Silicon grit falls from a scribing table onto the ball screw stage beneath it, and this part shields the screw and rail. It rests at both ends on blocks 63.5 mm above the stage's base, 418 mm apart, with M4 threads 38 mm apart across the stage and 441 mm along it; upright faces that rise 3 mm above those blocks stand 502 mm apart and limit its length. The moving slider passes 2 mm below its seat level, its two risers run by on either side with 64 mm between them, and the saddle that they carry passes 4.5 mm above seat level. The 12 mm screw's top lies 12 mm below seat level, and a hand may press on the middle with 100 N; 120 a year.

The cover is a strip that the slider surrounds on all four sides, so it has to be flat, thin and stiff enough not to sag onto it. I cut it by laser from 3 mm 5052 sheet and anodise it.

At 3 mm it leaves 1.5 mm under the saddle and ends flush with the faces beyond it. Over the 418 mm span it sags about 0.2 mm by its own weight, a tenth of the gap to the slider. It is 60 mm wide, 2 mm clear of each riser, and 501.4 mm long, with 0.3 mm free at each end.

Four 4.5 mm holes, all over the end blocks, hold it; nothing can support it between them, because the slider passes there. With its ends held flat, a 100 N hand at mid-span bends it by about 100 x 418³ / (192 x 70,000 x 135) = 4 mm: onto the slider if that stands there, but not onto the screw. I accept that: the stress stays below 100 x 418 / 4 / 90 = 116 MPa, so the sheet springs back.

The part in OpenSCAD (millimetres):

```openscad
// Y cover.

$fn = 96;
eps = 0.01;

SIDES = [1, -1];
CLEAR_M4 = 4.5;
COVER_T = 3;
NUT_FLANGE_T = 10;
CAP_T = 6;
BUFFER_PROUD = 6;
SLIDER_L = 110;
END_IN = 16;
COVER_SCREW_X = 15;
COVER_SCREW_Y = 19;
SLIDER_END = -(CAP_T + BUFFER_PROUD + SLIDER_L / 2);  // the slider's middle, on the buffer at the motor's end

// Y stage
cover_w = 60;
travel = 280;
body_end = 68;
far = SLIDER_END - travel - SLIDER_L / 2 - NUT_FLANGE_T - BUFFER_PROUD;  // the inner face of the end block
body_start = far - END_IN;

module block(x0, x1, y0, y1, z0, z1) {
    translate([x0, y0, z0])
        cube([x1 - x0, y1 - y0, z1 - z0]);
}

module cover_holes() {
    for (x = [COVER_SCREW_X, far - END_IN / 2], s = SIDES)
        translate([x, s * COVER_SCREW_Y, -eps])
            cylinder(d = CLEAR_M4, h = COVER_T + 2 * eps);
}

module cover() {
    difference() {
        block(body_start + 0.3, body_end - 0.3, -cover_w / 2, cover_w / 2, 0, COVER_T);
        cover_holes();
    }
}

cover();
```
